Both ends of a hollow gantry beam need closing, 400 times a year, and each closure also holds an emergency stop button that people may strike with 300 N. Measured back from the beam's front rail seat and up from its underside, the end face is 190 mm deep, plus a 3 mm lip in front at its foot, with M5 threads at 6 and 184 mm back, 14 and 126 mm up; its hollow runs from 12 to 178 mm back and 12 to 130 mm up; a front ridge, hollow from 12 to 24 mm back and up to 162 mm, rises to 170 mm, and behind it an open trough, its floor at 136 mm, collects chips as far as 146 mm back. The button needs a 22.5 mm hole, has a 58 mm collar outside and a 30 x 40 mm contact block 44 mm deep inside, and a carriage passes 40 mm in front of the rail seat, with the block of one ball nut only 29 mm in front, and 182 mm above the beam's underside. At one end the beam rests on a flat seat that runs on past its end face.

The button decides the thickness. As a worst case I let a strip only as wide as the 58 mm collar span the hollow's 118 mm height. 300 N then bends it with 8.9 N m, and 6 mm of 6061 less the 22.5 mm hole sees about 42 MPa, far below yield.

The hole sits 90 mm back and 79 mm up, so the contact block stands freely inside the hollow.

The outline is 210 mm wide and up to 169.5 mm high. It stands 12 mm proud of the rail seat, 9 mm proud of the lip and 8 mm proud of the beam's rear, and stays well clear of the carriage. Between its two raised corners the top edge drops to 136 mm, level with the trough's floor, so chips can be brushed out at the ends.

Two edges follow from what lies behind and under them. The slope behind the front corner starts 24 mm behind the rail seat, where the ridge's hollow ends; from 18 mm it would leave a gap of 0.8 x 1.3 mm at the top of that hollow. The lower edge starts 0.5 mm above the beam's underside, to clear the seat at one end: the screws' height, at ± 0.2 mm in both plate and beam, can differ by 0.4 mm, and the 5.5 mm holes give way by only 0.25 mm, so a level edge could meet the seat before the screws go in.

It is a flat piece with plain holes, so it is cut by laser, drilled in a jig and coated. Turned neither way round, the same piece fits both ends.

CAD program (FreeCAD, mm):

```python
"""End plate. x runs through its thickness, y back and z up from the beam's underside; the front rail seat is at y = -90.
BEAM_Z, STOP_Z and the heights in END_SCREWS count from the floor."""

import FreeCAD as App
import Part
from FreeCAD import Vector

CLEAR = {3: 3.4, 4: 4.5, 5: 5.5, 6: 6.6, 8: 9, 10: 11}
BEAM_Z = 980
BEAM_FRONT = -90
BEAM_REAR = 100
BEAM_H = 170
BEAM_TROUGH = 136
END_PLATE_T, END_PLATE_Y, STOP_Z = 6, (-102, 108), 1059
END_SCREWS = [(y, z) for y in (BEAM_FRONT + 6, BEAM_REAR - 6) for z in (BEAM_Z + 14, BEAM_Z + 126)]


def prism(section, start, end):
    """Extrudes a section along x. It is drawn in (y, z, corner radius)."""
    points = [Vector(start, y, z) for y, z, r in section]
    solid = Part.Face(Part.makePolygon(points + points[:1])).extrude(Vector(end - start, 0, 0))
    for radius in sorted({r for y, z, r in section}):
        corners = [Vector((start + end) / 2, y, z) for y, z, r in section if r == radius]
        edges = [e for e in solid.Edges if any(e.CenterOfMass.distanceToPoint(c) < 0.001 for c in corners)]
        solid = solid.makeFillet(radius, edges)
    return solid


def drill(shape, places, d, depth):
    return shape.cut([Part.makeCylinder(d / 2, depth, p, Vector(1, 0, 0)) for p in places])


def clear(shape, places, size, depth):
    return drill(shape, places, CLEAR[size], depth)


(front, rear), ear, foot = END_PLATE_Y, BEAM_H - 12, 0.5  # the foot clears the seat that the beam rests on
plate = prism([(front, foot, 3), (rear, foot, 3), (rear, ear, 3), (rear - 28, ear, 3), (rear - 50, BEAM_TROUGH, 6), (front + 52, BEAM_TROUGH, 6), (front + 36, BEAM_H, 3), (front, BEAM_H, 3)], 0, END_PLATE_T)
plate = clear(plate, [Vector(0, y, z - BEAM_Z) for y, z in END_SCREWS], 5, END_PLATE_T)
plate = drill(plate, [Vector(0, 0, STOP_Z - BEAM_Z)], 22.5, END_PLATE_T)  # IEC 60947-5-1 push button hole

result = plate
Part.show(result)
```
